Design the outer cover of a belt bay in a wet-cave robot. It keeps water out and holds the outer bearing housings of two axles. One design must fit both sides of the robot; that makes 10 a year.

Positions are (u, v) from the middle of the side, at axle height. The frame's flat outer face is 540 long, from v = -68 to 64, with ends raked back 30 degrees above v = 36 and below v = -24. It has a 2 mm gasket 9.7 inside its edge, and M4 threads at (±77 and ±205, 59.5 and -63.5) and (±265.5, 30 and -16). Two 4 mm dowels at (±145, 59.5) stand 5 proud.

Housings with 38 mm spigots, 5.5 long, sit at (±218, 0), and a blank at (0, 0). Each has a 60 mm flange, six M3 screws on a 50 mm circle and a 38 x 1.5 O-ring. An axle pushes its housing sideways with about 1,020 N at worst. Bearing caps 41 mm wide stand 1 mm out of the bay at (±41, 27) on one side of the robot and (±41, -27) on the other. Lid and floor must not rest on the cover.

The bearing seats have to line up with seats in the frame, so I mill the cover from 6061-T6 and ream for the dowels. One dowel hole is round and locates; the other is a slot and only stops rotation, so small errors in pitch do not jam it.

Of the 6 mm of thickness, about 4 mm hold the 38 mm spigots: 1,020 N over 38 x 4 mm is 6.7 MPa. The M3 threads are blind, 4.3 mm deep, so no water follows them into the bay. Each O-ring lies in a 42 mm recess 1.15 deep, squeezed by 0.35.

Slots 8 mm wide and 3 deep, at 12 mm pitch, take out weight and leave ribs. They stop short of the flanges. Inside, four 42 mm recesses 1.5 deep clear the bearing caps in both positions, so one part fits either side. Where a slot crosses a recess, 1.5 mm of metal is left.

The upper and lower edges stop 0.5 mm short of the frame's, so lid and floor seat on the frame alone.

CAD program (CadQuery, mm):

```python
"""Side cover."""

import math
import cadquery as cq

BOTH = (1, -1)
PITCH = {2.5: 0.45, 3: 0.5, 4: 0.7}
CORE = {2.5: 2.05, 3: 2.5, 4: 3.3}
CLEAR = {2.5: 2.9, 3: 3.4, 4: 4.5}
DOWEL_PLAY = 0.03
AXLE_U = 218
HALF_L = 270
TOP, BOTTOM, KNEE_UP, KNEE_DOWN, BEVEL = 64, -68, 36, -24, 30
SLOPE = math.tan(math.radians(BEVEL))
TOP_END, BOTTOM_END = HALF_L - (TOP - KNEE_UP) * SLOPE, HALF_L - (KNEE_DOWN - BOTTOM) * SLOPE
COVER_T = 6
EAR_U = 250
EDGE_INSET = 4.5
COVER_RELIEF = 0.5  # off its upper and lower edge, so that lid and floor seat on the frames alone
COVER_SCREWS = [(e * u, v) for e in BOTH for u in (77, 205) for v in (TOP - EDGE_INSET, BOTTOM + EDGE_INSET)] + [(e * (HALF_L - EDGE_INSET), v) for e in BOTH for v in (30, -16)]
NOTCH_W = 8.5
NOTCH_DEEP = 3
DOWEL_D = 4
DOWEL_SLOT = 6
DOWELS = [(e * 145, TOP - EDGE_INSET) for e in BOTH]
FLUTE_PITCH, FLUTE_W, FLUTE_DEEP, FLUTE_INSET, FLUTES = 12, 8, 3, 12, 21
BRIDGE_ROOM_D, BRIDGE_ROOM_DEEP = 42, 1.5  # inside, over the motor pulleys
SEAT_D, RING_SEAT_D, RING_SEAT_DEEP = 38, 42, 1.15
FLANGE_D = 60
FLANGE_PCD = 50
FLANGE_SCREWS = 6
FLANGE_THREAD = 4.3  # blind, so that no water follows the screws into the bay
MOTOR_U, MOTOR_V = 41, 27


def polar(radius, angle):
    return radius * math.cos(math.radians(angle)), radius * math.sin(math.radians(angle))


def circle_of(pcd, count, start=0, about=(0, 0)):
    return [(about[0] + x, about[1] + y) for x, y in (polar(pcd / 2, start + k * 360 / count) for k in range(count))]


def both_ends(points):
    """A closed outline from the corners of its +u end, listed upward."""
    return [*points, *[(-u, v) for u, v in reversed(points)]]


def hull_end(inset=0):
    """The four corners of the hull's bevelled end, so far inside its skin."""
    slip = inset * math.tan(math.radians(BEVEL / 2))
    side, low, high = HALF_L - inset, KNEE_DOWN + slip, KNEE_UP - slip
    return [(side - (low - BOTTOM - inset) * SLOPE, BOTTOM + inset), (side, low), (side, high), (side - (TOP - inset - high) * SLOPE, TOP - inset)]


def tapped(body, points, d, depth):
    """Cuts blind threads, drilled 1.6 pitches deeper than they are tapped."""
    return body.pushPoints(points).cboreHole(CORE[d], d, depth, depth + 1.6 * PITCH[d])


AXLES = [(e * AXLE_U, 0) for e in BOTH]
SEATS = [*AXLES, (0, 0)]
HOUSING_SCREWS = [p for seat in SEATS for p in circle_of(FLANGE_PCD, FLANGE_SCREWS, 30, seat)]


def motors(level):
    """The left frame carries its motors high (level 1) and the right frame low (-1), so that they pass each other."""
    return [(e * MOTOR_U, level * MOTOR_V) for e in BOTH]


def flutes():
    """The slots between a cover's ribs: u, and the lowest and highest v of the cutter's centre."""
    inset = FLUTE_INSET + FLUTE_W / 2
    (_, bottom), (side, low), (_, high), (_, top) = hull_end(inset)
    keep, slots = FLANGE_D / 2 + FLUTE_W / 2 + 1, []
    for u in (k * FLUTE_PITCH for k in range(-FLUTES, FLUTES + 1)):
        first, last = max(bottom, low - (side - abs(u)) / SLOPE), min(top, high + (side - abs(u)) / SLOPE)
        near = min(abs(u - seat) for seat, _ in SEATS)
        gap = math.sqrt(keep**2 - near**2) if near < keep else 0
        runs = [(first, -gap), (gap, last)] if gap else [(first, last)]
        slots += [(u, round(a, 1), round(b, 1)) for a, b in runs if b - a > 2]
    return slots


def notch_ways():
    """Each screw notch of a cover, and the way it opens to the edge."""
    return [((u, v), (math.copysign(1, u), 0) if abs(u) > EAR_U else (0, math.copysign(1, v))) for u, v in COVER_SCREWS]


COVER_END = [(BOTTOM_END + COVER_RELIEF * SLOPE, BOTTOM + COVER_RELIEF), (HALF_L, KNEE_DOWN), (HALF_L, KNEE_UP), (TOP_END + COVER_RELIEF * SLOPE, TOP - COVER_RELIEF)]

inside = cq.Workplane("XY")
outside = cq.Workplane("XY", origin=(0, 0, COVER_T))

cover = cq.Workplane("XY").polyline(both_ends(COVER_END)).close().extrude(COVER_T).copyWorkplane(outside)

for u, first, last in flutes():
    cover = cover.pushPoints([(u, (first + last) / 2)]).slot2D(last - first + FLUTE_W, FLUTE_W, 90)
cover = cover.cutBlind(-FLUTE_DEEP)

for (u, v), (du, dv) in notch_ways():
    cover = cover.pushPoints([(u + du * EDGE_INSET, v + dv * EDGE_INSET)]).slot2D(2 * EDGE_INSET + NOTCH_W, NOTCH_W, 90 if dv else 0)
cover = cover.cutBlind(-NOTCH_DEEP)

cover = cover.pushPoints(COVER_SCREWS).hole(CLEAR[4], COVER_T)
cover = cover.pushPoints(SEATS).cboreHole(SEAT_D, RING_SEAT_D, RING_SEAT_DEEP, COVER_T)
cover = tapped(cover, HOUSING_SCREWS, 3, FLANGE_THREAD)

# one dowel locates the cover, the other only clocks it
cover = cover.pushPoints(DOWELS[:1]).circle((DOWEL_D + DOWEL_PLAY) / 2).cutBlind(-COVER_T)
cover = cover.pushPoints(DOWELS[1:]).slot2D(DOWEL_SLOT, DOWEL_D + DOWEL_PLAY).cutBlind(-COVER_T)

# one cover fits either frame
cover = cover.copyWorkplane(inside).pushPoints(motors(1) + motors(-1)).circle(BRIDGE_ROOM_D / 2).cutBlind(BRIDGE_ROOM_DEEP)

result = cover
```
